Students change fuses and plugs in this rig's base box, so the access opening in its side needs a cover that comes off while the rig stands.

Take the opening's centre as datum. The opening is 220 wide and 130 high with 6 mm corners, in a flat wall of 2 mm sheet. Six M4 threads surround it, at −117, 0 and +117 across, each at 72 above and 72 below. The flat wall extends at least 135 to each side, 90 up and 80 down; stay inside that.

About 20 W of heat arises in the box. There are air slots in its floor and rear wall, and this cover should let air through too. Fingers must stay out. Mains parts have their own guard inside. It is a dry laboratory, with no load beyond handling. Five a year.

A flat plate is enough: 2 mm 5052 sheet, laser cut and painted like the box. It needs no bends because the wall behind it is flat and six screws hold it down.

It measures 248 × 158 mm, so it laps the opening by 14 mm on every side. The screw line runs down the middle of that lap, 7 mm from the cover's edge and 7 mm from the opening. The 4.5 mm holes give M4 screws half a millimetre of play, which takes up the spread between six pressed or tapped threads.

Eleven upright slots of 50 × 3 mm stand in a row at 9 mm pitch. Together they open about 16 cm² for air. At 3 mm wide they keep fingers out, and 6 mm of metal remains between them. The corners have a 6 mm radius.

The model, in FreeCAD:

```python
"""Service cover. Comes off with the rig standing on its feet. y runs up from the bench, so the opening's centre is at y = 103"""

import FreeCAD as App
import Part
from FreeCAD import Vector

CLEAR = {3: 3.4, 4: 4.5, 5: 5.5, 6: 6.6}  # clearance holes
SHEET = 2
WINDOW_W, WINDOW_H, WINDOW_R, WINDOW_Z = 220, 130, 6, 103  # the opening: width, height, corner radius, and its centre's height above the bench
WINDOW_LAP = 14  # the service cover reaches so far past it
WINDOW_SCREWS = [(y * (WINDOW_W + WINDOW_LAP) / 2, WINDOW_Z + z * (WINDOW_H + WINDOW_LAP) / 2) for y in (-1, 0, 1) for z in (-1, 1)]
COVER_VENT_L, VENT_W, VENT_PITCH, VENT_N = 50, 3, 9, 11  # slots in the service cover


def vent_row(length):
    """A row of cooling slots about the origin."""
    r = VENT_W / 2
    h = length / 2 - r
    outline = Part.Wire([
        Part.LineSegment(Vector(r, -h, 0), Vector(r, h, 0)).toShape(),
        Part.Arc(Vector(r, h, 0), Vector(0, h + r, 0), Vector(-r, h, 0)).toShape(),
        Part.LineSegment(Vector(-r, h, 0), Vector(-r, -h, 0)).toShape(),
        Part.Arc(Vector(-r, -h, 0), Vector(0, -h - r, 0), Vector(r, -h, 0)).toShape(),
    ])
    slot = Part.Face(outline).extrude(Vector(0, 0, SHEET))
    return [slot.translated(Vector((i - (VENT_N - 1) / 2) * VENT_PITCH, 0, 0)) for i in range(VENT_N)]


width, height = WINDOW_W + 2 * WINDOW_LAP, WINDOW_H + 2 * WINDOW_LAP
cover = Part.makeBox(width, height, SHEET, Vector(-width / 2, WINDOW_Z - height / 2, 0))
cover = cover.makeFillet(WINDOW_R, [e for e in cover.Edges if e.BoundBox.ZLength > SHEET / 2])

vents = [slot.translated(Vector(0, WINDOW_Z, 0)) for slot in vent_row(COVER_VENT_L)]
screws = [Part.makeCylinder(CLEAR[4] / 2, SHEET, Vector(x, y, 0)) for x, y in WINDOW_SCREWS]
cover = cover.cut(vents + screws)

result = cover
Part.show(result)
```
